Ten a year of these, two to a robot. Each joins the end of the robot's carrying bar to a hand-locked holding arm.

Datum: the bar's axis, and the face of the lug that the piece stands against. The bar is a tube of 22 mm outside diameter. The lug is 40 mm wide; four M4 x 12 screws come through it at (±12, ±12) and reach 8.2 mm beyond its face. The holding arm ends in an M8 stud, 9 mm long, with a 14 mm hexagon, and enters from the +x side. When locked it can pass on 25 N·m.

On the -y side one of the pair carries an optical marker. Its steel foot has 12 face teeth with 90° flanks, between 7 and 14 mm diameter, and its M4 screw reaches 8 mm past the toothed plane. The marker must return to the same place each time it is removed.

Three connections at right angles to each other suit a solid block, milled from 6061-T6 plate: 44 x 40 x 20 mm. Both pieces get the marker's teeth, so there is one part to make and stock.

The bore is 22.1 mm, which leaves a thin gap for bonding the bar. Towards the arm the block reaches 24 mm from the axis. That gives the M8 thread 24 - 11 = 13 mm of wall, and the 9 mm stud ends clear of the bar. On the marker's side the wall is 9 mm, so its screw stops about 1 mm short of the bar.

Against the lug, 25 N·m over screws 24 mm apart is 25,000 / 24 / 2 = 520 N for each M4. Their threads are 10 mm deep.

The 12 teeth centre the marker and clock it in steps of 30°, which a flat face and one screw can't do. With the relief round them they need 18 mm of the 20 mm thickness. They take a third set-up, and the stud's thread a jig.

Alone, the teeth don't make the marker return to the same place: they mesh in any of 12, and one tooth out the camera reads the robot turned by 30°. So the toothed face has a hole for a 2 x 8 mm dowel, 7 mm from the marker screw's axis on the +x side. The hole is 7 mm deep, and stays 3 mm from the bore and 2 mm from the nearest lug screw. Both pieces get it; the one with the marker gets the dowel, pressed in to stand 2 mm proud.

The designer of the marker's foot is asked for a notch in its rim on the same side, 2.2 mm wide, 1.2 mm deep and through the rim's full height. That leaves 0.1 mm on each side of the dowel, so the teeth still do the centring. In the 11 wrong places the foot stands on the dowel and can't seat; without the notch it can't seat in any.

CAD program (FreeCAD, mm):

```python
"""Arm mount. Sits on the crossbar against a lug, and takes a jointed arm's M8 stud."""

import math
import FreeCAD as App
import Part
from FreeCAD import Vector

PITCH = {2: 0.4, 2.5: 0.45, 3: 0.5, 4: 0.7, 5: 0.8, 6: 1, 8: 1.25, 10: 1.5}  # ISO metric coarse
LEAD_IN = 0.3
MARKER_TEETH = dict(teeth=12, angle=90, inner=3.5, outer=7, crest=0.3, relief=1.5, ring=2)
MARKER_PIN_D, MARKER_PIN_R, MARKER_PIN_SINK = 2, 7, 7  # a dowel at the teeth's rim, 8 long, stands 2 proud
LUG_W = 40
LUG_SCREW = 12
LUG_SCREWS = [(sx * LUG_SCREW, sy * LUG_SCREW) for sx in (-1, 1) for sy in (-1, 1)]
CROSSBAR_D = 22
MOUNT_T = 20
MOUNT_FACE = 24
CROSSBAR_SEAT = CROSSBAR_D + 0.1
X, Y, Z = Vector(1, 0, 0), Vector(0, 1, 0), Vector(0, 0, 1)


def level(points, z):
    return [Vector(x, y, z) for x, y in points]


def drill(shape, points, out, d, depth):
    for p in points:
        shape = shape.cut(Part.makeCylinder(d / 2, depth, p, -out))
    return shape


def funnel(shape, points, out, mouth, d):
    for p in points:
        shape = shape.cut(Part.makeCone(mouth / 2, d / 2, (mouth - d) / 2, p, -out))
    return shape


def tap(shape, points, out, m, depth, blind=True):
    shape = drill(shape, points, out, m, depth)
    if blind:
        shape = drill(shape, points, out, m - PITCH[m], depth + 3 * PITCH[m])
    return shape


def seat(shape, points, out, d, depth):
    """A fitting bore with its lead-in."""
    shape = drill(shape, points, out, d, depth)
    return funnel(shape, points, out, d + 2 * LEAD_IN, d)


def rounded(xs, ys, radius, height):
    box = Part.makeBox(xs[1] - xs[0], ys[1] - ys[0], height, Vector(xs[0], ys[0], 0))
    return box.makeFillet(radius, [e for e in box.Edges if e.BoundBox.ZLength > height / 2])


def tooth_slope(teeth, angle, **_):
    return math.tan(math.pi / 2 / teeth) / math.tan(math.radians(angle / 2))


def starburst(shape, place, teeth, angle, inner, outer, crest, relief, ring):
    """Cuts Hirth teeth in a face whose z points out: V grooves that deepen outward, between two reliefs."""
    slope, start, run = tooth_slope(teeth, angle), inner - 0.5, outer - inner + 1
    root, half = -crest - slope * start, relief * math.tan(math.radians(angle / 2))
    vee = Part.makePolygon([
        Vector(start, 0, root),
        Vector(start, half, root + relief),
        Vector(start, -half, root + relief),
        Vector(start, 0, root),
    ])
    groove = Part.Face(vee).extrude(Vector(run, 0, -slope * run))
    floor = Vector(0, 0, -relief)
    shape = shape.cut(Part.makeCylinder(inner, relief, floor).transformed(place.toMatrix()))
    shape = shape.cut(plain_ring(2 * outer, 2 * (outer + ring), relief, floor).transformed(place.toMatrix()))
    for k in range(teeth):
        turn = App.Placement(Vector(0, 0, 0), App.Rotation(Z, 360 * k / teeth))
        shape = shape.cut(groove.transformed((place * turn).toMatrix()))
    return shape


MOUNT_SEAT = App.Placement(Vector(0, -LUG_W / 2, MOUNT_T / 2), App.Rotation(X, 90))


def plain_ring(bore, d, length, base):
    return Part.makeCylinder(d / 2, length, base).cut(Part.makeCylinder(bore / 2, length, base))


mount = rounded((-LUG_W / 2, MOUNT_FACE), (-LUG_W / 2, LUG_W / 2), 4, MOUNT_T)
mount = seat(mount, [Vector(0, 0, 0)], -Z, CROSSBAR_SEAT, MOUNT_T)
mount = tap(mount, level(LUG_SCREWS, 0), -Z, 4, 10)
mount = tap(mount, [Vector(MOUNT_FACE, 0, MOUNT_T / 2)], X, 8, MOUNT_FACE - 8, blind=False)
mount = tap(mount, [MOUNT_SEAT.Base], -Y, 4, LUG_W / 2 - 8, blind=False)
mount = starburst(mount, MOUNT_SEAT, **MARKER_TEETH)
mount = drill(mount, [Vector(MARKER_PIN_R, -LUG_W / 2, MOUNT_T / 2)], -Y, MARKER_PIN_D, MARKER_PIN_SINK)  # its dowel lets the marker seat in one place only

result = mount.removeSplitter()
Part.show(result)
```
